A small locked hatch closes the connection bay of an electrical cabinet. On its lock side it needs something to shut against and something for the lock's cam to hook behind. Measure from the left edge of the hatch opening, which is 380 high, and from the back face of the 1.5 mm steel door round it.

- The hatch's folded edge lies 2 to 3.5 inside the opening and must stop 13.5 behind the door's back face.
- The lock's axis is 25 inside the opening, at mid-height. Its cam reaches 26 toward the edge, with its front face 15.5 behind the door's back.
- Turned a quarter, the cam extends 9 either side of the axis and must come out freely with the hatch.
- A stiffener on the door begins 18 outside the edge. Ledges along the top and bottom begin 15 inside it.
- The hatch is pushed shut by hand and sometimes tugged while locked.
- Yearly need: 60.

One strip can do both jobs if its lip passes between the hatch's edge and the cam. That space runs from 13.5 to 15.5 behind the door. A lip of 1.5 mm sheet fills it from 13.5 to 15 and leaves the cam 0.5; 2 mm sheet would leave it nothing.

The section is a Z. Its foot lies on the door's back and ends 17 outside the opening, 1 short of the stiffener. The web stands 1 outside the edge, and the lip reaches 9 into the opening. That is 5.5 beyond the hatch's fold, so the hatch still lands on it if it hangs slightly off centre. With the cam turned, 25 − 9 − 9 = 7 remains for it to pass.

The strip runs the full 380, so it also backs the gap beside the hatch. It is DC01 steel, laser cut and folded twice, which suits 60 a year. Being of the same steel as the door, it is spot welded to it and coated with it.

CAD program (OpenSCAD, mm):

```openscad
// Lock rim.

$fn = 96;

SKIN = 1.5;
PLATE = 2;
FOLD = 15;
HATCH_H = 380;
RIM_LIP = 9;
RIM_FOOT = 17;

// Inside radius of a fold: the punch's 2, or the sheet's thickness if that is more.
function bend_radius(t) = max(t, PLATE);

// Points of a quarter turn about a centre, from one angle to another.
function arc(centre, r, from, to) =
    let (steps = $fn / 4)
    [for (i = [0 : steps])
        let (a = from + (to - from) * i / steps)
        centre + r * [cos(a), sin(a)]];

length = HATCH_H;

web = 1 + SKIN / 2;  // middle of the upright sheet

module rim_profile() {
    inside = bend_radius(SKIN);
    outside = inside + SKIN;
    foot_bend = [web + SKIN / 2 + inside, SKIN + inside];
    lip_bend = [web - SKIN / 2 - inside, FOLD - SKIN - inside];

    polygon(concat(
        [[RIM_FOOT, 0]],
        arc(foot_bend, outside, 270, 180),
        arc(lip_bend, inside, 0, 90),
        [[-RIM_LIP, FOLD - SKIN], [-RIM_LIP, FOLD]],
        arc(lip_bend, outside, 90, 0),
        arc(foot_bend, inside, 180, 270),
        [[RIM_FOOT, SKIN]]
    ));
}

module rim() {
    rotate([90, 0, 0])
        linear_extrude(height = length, center = true)
            rim_profile();
}

rim();
```
